We need the hollow motor shaft of a robot joint, 9,000 a year. It runs at 4,500 rpm and carries about 2.3 N m at peak. Heights are from the joint's output face.

- Wave generator at 5 to 14.5 mm: bore Ø23, flats 21.2 apart. It must run true.
- Shaft seal for Ø25 at 35 to 39.
- Two 6805 bearings (25 × 37 × 7), starting at 41 and 92.5.
- Motor rotor, bore Ø28, at 56 to 82.
- Brake stack between two DIN 471 circlips for Ø25, outer faces at 102.9 and 113.3. A spring loads it with 155 N. Its two friction discs, at 107.1 and 110.6, have flats 23.55 apart and turn with the shaft.
- Encoder ring, bore Ø23, at 116.5 to 122.
- Bearing 15 × 21 × 4 inside the rear end, flush at 122.

A Ø15 tube, which turns only with the joint's slow output, passes right through.

Everything here is concentric, so the shaft is turned from 42CrMo4, its flats are milled and its seats ground. The Ø17 bore leaves 1 mm all round the slow tube.

A Ø27.95 middle section gives each 6805 a shoulder, at 48 and 92.5 mm, and leaves 0.05 mm on the diameter for adhesive under the rotor. A Ø30 collar stops the rotor at 56. The bearing journals are Ø25.01 for a light grip.

The wave generator presses onto a round Ø23.03 nose. The flats there are 21 mm across, so they have 0.2 mm of play and only drive, while the round seat centres. Stress is no concern: treated as a Ø21 tube with a Ø17 bore, the nose sees about 2 MPa at 2.3 N m.

Behind the rear bearing the shaft drops to Ø24.96, so brake parts slide on. Flats 23.4 across key the discs. The thinnest wall, about 1 mm, lies between the encoder seat and the Ø21.04 pocket for the small inner bearing, where the load is small.

CAD program (build123d, mm):

```python
"""Large input shaft."""

from math import cos, radians, sin
from types import SimpleNamespace
from build123d import *

EDGE, LEAD_IN = 0.3, 0.5
PILOT = 0.02
SLIP = 0.04
BOND = 0.1
PRESS = 0.03
BEARING_GRIP = 0.01  # k6 journals
MODULE_SIZES = dict(
    name=("Large", "Small"),
    barrel_d=(122, 78),
    port_d=(119, 76),
    port_z=(75, 56),
    port_x=(65.5, 46.5),
    arch_z=(38, 29),  # crown of the arched step in the barrel
    rim_z=(122.5, 88.5),  # middle of the slanted rim
    top_z=(158, 116),
    cap_round=(5, 2),
    neck_d=(114, 72.6),  # carries the sliding ring and the rubber ring
    spigot_d=(113, 72),
    coupling_pcd=(100, 63),
    coupling_screw=(4, 3),
    coupling_length=(14, 12),
    coupling_group=(6, 5),  # screws in each of the two groups
    coupling_step=(20, 30),
    keyhole_d=(8.6, 6.8),
    twist=(9, 12),
    port_hub_r=(17, 12),  # inner radii of the port's two ring ribs
    port_ring_r=(41, 25),
    port_floor_r=(58.9, 38),
    window_w=(16, 12),
    window_z=(106, 74),
    reducer=(25, 14),  # hat-type strain wave unit
    ratio=(121, 101),
    reducer_d=(110, 70),
    reducer_pcd=(102, 64),
    reducer_screw=(4, 3),
    reducer_count=(12, 8),
    reducer_length=(35, 25),
    output_pcd=(77, 44),
    output_count=(16, 8),
    output_length=(25, 16),
    ring_d=(85, 50),
    ring_z=(4, 3),
    ring_w=(10, 6.5),
    gear_d=(62, 36),
    race_d=(88, 53),
    race_w=(21, 13.5),
    brim_t=(3.5, 2.5),
    front_t=(4, 3),
    oring=((66, 1.5), (37, 1)),
    shaft_d=(25, 20),
    shaft_bore=(17, 12),
    bearing=(6805, 6804),
    bearing_d=(37, 32),
    stator_d=(88, 54),
    rotor_d=(50, 32),  # the rear bearing passes through the stator
    stack=(26, 15),
    winding=(7, 3.5),
    sleeve_t=(4, 3),
    rib_w=(7, 6),
    deck_z=(95.5, 61.5),  # seat of the rear plate
    room_d=(115, 72),
    rear_d=(112, 69),
    rear_pcd=(100, 61),
    rear_screw_angle=(45, 22.5),
    rear_length=(14, 12),
    clip_root_d=(23.9, 19),  # DIN 471
    shim_d=(35, 28),  # DIN 988
    brake_force=(155, 30),  # N on two dry bronze discs (friction 0.3): the joint slips at 170 and 22 N m, between rated and peak
    pin_r=(32, 25),  # brake pin
    guide_d=(10, 6),  # the large joints' pin runs in a hardened bush
    dowel_angles=((90, 270), (90, 230)),  # of the encoder plate
    post_r=(49, 30),
    cap_post=(18, 10),
    board_d=(106, 68),
    tube_d=(15, 10),
    tube_bearing=(6702, 6700),
    tube_bearing_d=(21, 15),
    hub_d=(32, 26),
    motor_watts=(700, 100),
    motor_amps=(12, 2),  # without end; 19 and 3.5 at peak torque
    motor_wire=("AWG16", "AWG22"),
    rated=(133, 13.5),  # N m
    peak=(207, 34),
    speed=(223, 237),  # degrees a second
)
RIM_SLANT = 15
REBATE = 2
RECESS = 5
FLANGE_BACK = 1
STATOR_LEDGE = 1.5
REAR_T = 6.5
BEARING_W = 7
REAR_SPIGOT = 3
SEAL_W = 4
SEAL_LAND = 2
CLIP_T = 1.2
CLIP_GROOVE = 1.3
CLIP_GAP = 0.9
SHIM_T = 0.5
WAVE_T = 2.5
DISC_T = 1.5
DISC_FLAT = 0.8
STAR_T = 2
PIN_ANGLE = 265
PIN_RELIEF_D = 8
SOLENOID_EARS = 19
READER_ANGLE = 205
READER_T = 7
READER_SCREWS = 15
READ_GAP = 0.5
PEG_SPAN = 7
MAGNET_H = 5.5
MAGNET_LIFT = 0.5
LOW_POST = 12
MID_POST = 15
POST_ANGLE = 60
PLATE_T = 2
BOARD_T = 1.6
NOTCH_DEPTH = 7
TUBE_WALL = 1
TUBE_BEARING_W = 4
HUB_SCREWS = 6
TUBE_GAP = 2
TAB_BEND = 2


def polar(radius, angle):
    return radius * cos(radians(angle)), radius * sin(radians(angle))


def bolt_circle(pcd, count, start=0.0):
    return [polar(pcd / 2, start + 360 / count * k) for k in range(count)]


def module(column):
    """One size of module, with the stations that follow from its sizes."""
    m = SimpleNamespace(**{key: pair[column] for key, pair in MODULE_SIZES.items()})
    group = [90 + m.coupling_step * (k - (m.coupling_group - 1) / 2) for k in range(m.coupling_group)]
    m.coupling_angles = group + [a + 180 for a in group]
    m.coupling_holes = [polar(m.coupling_pcd / 2, a) for a in m.coupling_angles]
    m.coupling_thread = m.coupling_length - RECESS - FLANGE_BACK + 1.2
    m.reducer_holes = bolt_circle(m.reducer_pcd, m.reducer_count, 180 / m.reducer_count)
    m.housing_thread = m.reducer_screw + 4.5
    m.output_holes = bolt_circle(m.output_pcd, m.output_count, 180 / m.output_count)
    m.output_sink = m.reducer_screw + 0.2
    m.rear_holes = [polar(m.rear_pcd / 2, a + s * m.rear_screw_angle) for a in (0, 180) for s in (1, -1)]
    m.post_holes = bolt_circle(2 * m.post_r, 3, POST_ANGLE)
    m.hub_holes = bolt_circle(m.hub_d - 6.5, HUB_SCREWS, 30)
    m.pin_at = polar(m.pin_r, PIN_ANGLE)
    m.dowel_holes = [polar(m.post_r, a) for a in m.dowel_angles]
    m.pin_relief = m.pin_r + PIN_RELIEF_D / 2 > m.stator_d / 2 - STATOR_LEDGE
    m.magnet_seat_d, m.magnet_d, m.disc_flats = m.shaft_d - 2, m.shaft_d + 6, m.shaft_d - 2 * DISC_FLAT
    m.reader_r = m.magnet_d / 2 + READ_GAP + READER_T / 2
    m.solenoid_holes = [tuple(Vector(m.pin_r, s * SOLENOID_EARS / 2).rotate(Axis.Z, PIN_ANGLE))[:2] for s in (1, -1)]
    m.reader_holes = [tuple(Vector(m.reader_r, s * READER_SCREWS / 2).rotate(Axis.Z, READER_ANGLE))[:2] for s in (1, -1)]
    m.reader_pegs = [tuple(Vector(m.reader_r, s * PEG_SPAN / 2).rotate(Axis.Z, READER_ANGLE))[:2] for s in (1, -1)]
    m.oring_z = m.ring_z - 0.8 * m.oring[1]
    m.race_z = m.ring_z + m.ring_w
    m.brim_z = m.race_z + 1 + m.race_w
    m.front_z = m.brim_z + m.brim_t
    m.seat_z = m.front_z + m.front_t
    m.front_bearing_z = m.seat_z - 2.5
    m.seal_z = m.front_bearing_z - SEAL_LAND - SEAL_W
    m.stack_z = m.front_bearing_z + BEARING_W + 1 + m.winding
    m.ledge_z = m.stack_z + m.stack
    m.ledge_d = m.stator_d - 2 * STATOR_LEDGE
    m.rear_bearing_z = m.deck_z - REAR_SPIGOT
    m.rear_top = m.deck_z + REAR_T
    m.clip_z = m.rear_top + CLIP_GAP
    m.disc_z = m.clip_z + CLIP_T + SHIM_T + WAVE_T
    m.flats_z = m.disc_z - 1
    m.star_z = m.disc_z + DISC_T
    m.top_clip_z = m.star_z + STAR_T + DISC_T
    m.plate_z = m.rear_top + LOW_POST
    m.plate_top = m.plate_z + PLATE_T
    m.magnet_z = m.plate_top + MAGNET_LIFT
    m.shaft_top = m.magnet_z + MAGNET_H
    m.board_z = m.plate_top + MID_POST
    m.post_top = m.board_z + BOARD_T + m.cap_post
    m.tube_top, m.tube_bore = m.board_z - TUBE_GAP, m.tube_d - 2 * TUBE_WALL
    m.tab_r = m.board_d / 2 - NOTCH_DEPTH + PLATE_T
    m.tab_root = m.tab_r - PLATE_T - TAB_BEND
    m.nose_d, m.nose_flats, m.collar_d = m.shaft_d - 2, m.shaft_d - 4, m.shaft_d + 3
    m.rebate_d = m.barrel_d - 2 * REBATE
    m.port = Plane((m.port_x, 0, m.port_z), x_dir=(0, 0, 1), z_dir=(1, 0, 0))
    m.rim = Plane.XY.offset(m.rim_z).rotated((0, -RIM_SLANT, 0))
    return m


LARGE = module(0)


def broken(corners):
    """Radius and z of a turned outline given as (diameter, z) or (diameter, z, chamfer)."""
    spots, points = [Vector(c[0] / 2, c[1]) for c in corners], []
    for k, corner in enumerate(corners):
        sides = (spots[k - 1], spots[(k + 1) % len(spots)])
        points += [spots[k] + (side - spots[k]).normalized() * corner[2] for side in sides] if len(corner) > 2 else [spots[k]]
    return [(p.X, p.Y) for p in points]


def half_section(corners, plane=Plane.XY):
    """The sketch to revolve about the plane's z."""
    with BuildSketch(Plane(plane.origin, x_dir=plane.x_dir, z_dir=-plane.y_dir)) as section:
        Polygon(*broken(corners), align=None)
    return section.sketch


def flats(z, across, length):
    """The sketch that cuts two flats."""
    with BuildSketch(Plane.XY.offset(z)) as cuts:
        with GridLocations(0, across + 6, 1, 2):
            Rectangle(length, 6)
    return cuts.sketch


def shaft_outline(m):
    journal, tail, root = m.shaft_d + BEARING_GRIP, m.shaft_d - SLIP, m.clip_root_d
    nose, collar, start, front = m.nose_d + PRESS, m.collar_d - BOND / 2, m.ring_z + 0.5, m.front_bearing_z + BEARING_W
    steady, magnet = m.tube_bearing_d + SLIP, m.magnet_seat_d - PILOT  # the steady bearing is bonded
    grooves = [c for z in clip_grooves(m) for c in ((tail, z), (root, z), (root, z + CLIP_GROOVE), (tail, z + CLIP_GROOVE))]
    return [(m.shaft_bore, start, EDGE), (nose, start, LEAD_IN), (nose, m.race_z + 0.5), (journal, m.race_z + 0.5, LEAD_IN), (journal, front),
            (collar, front), (collar, m.stack_z - 2), (m.collar_d + 2, m.stack_z - 2, EDGE), (m.collar_d + 2, m.stack_z, EDGE), (collar, m.stack_z),
            (collar, m.rear_bearing_z, EDGE), (journal, m.rear_bearing_z), (journal, m.rear_top - 1), (tail, m.rear_top), *grooves,
            (tail, m.magnet_z, EDGE), (magnet, m.magnet_z), (magnet, m.shaft_top, EDGE), (steady, m.shaft_top, EDGE),
            (steady, m.shaft_top - TUBE_BEARING_W), (m.shaft_bore, m.shaft_top - TUBE_BEARING_W, EDGE)]


def clip_grooves(m):
    return m.clip_z, m.top_clip_z + CLIP_T - CLIP_GROOVE


m = LARGE

with BuildPart() as part:
    revolve(half_section(shaft_outline(m)), Axis.Z)
    extrude(flats(m.ring_z, m.nose_flats, m.shaft_d), amount=m.ring_w + 0.5, mode=Mode.SUBTRACT)  # these drive the wave generator
    extrude(flats(m.flats_z, m.disc_flats, m.shaft_d), amount=m.shaft_top - m.flats_z, mode=Mode.SUBTRACT)  # and these the friction discs

result = part.part
```
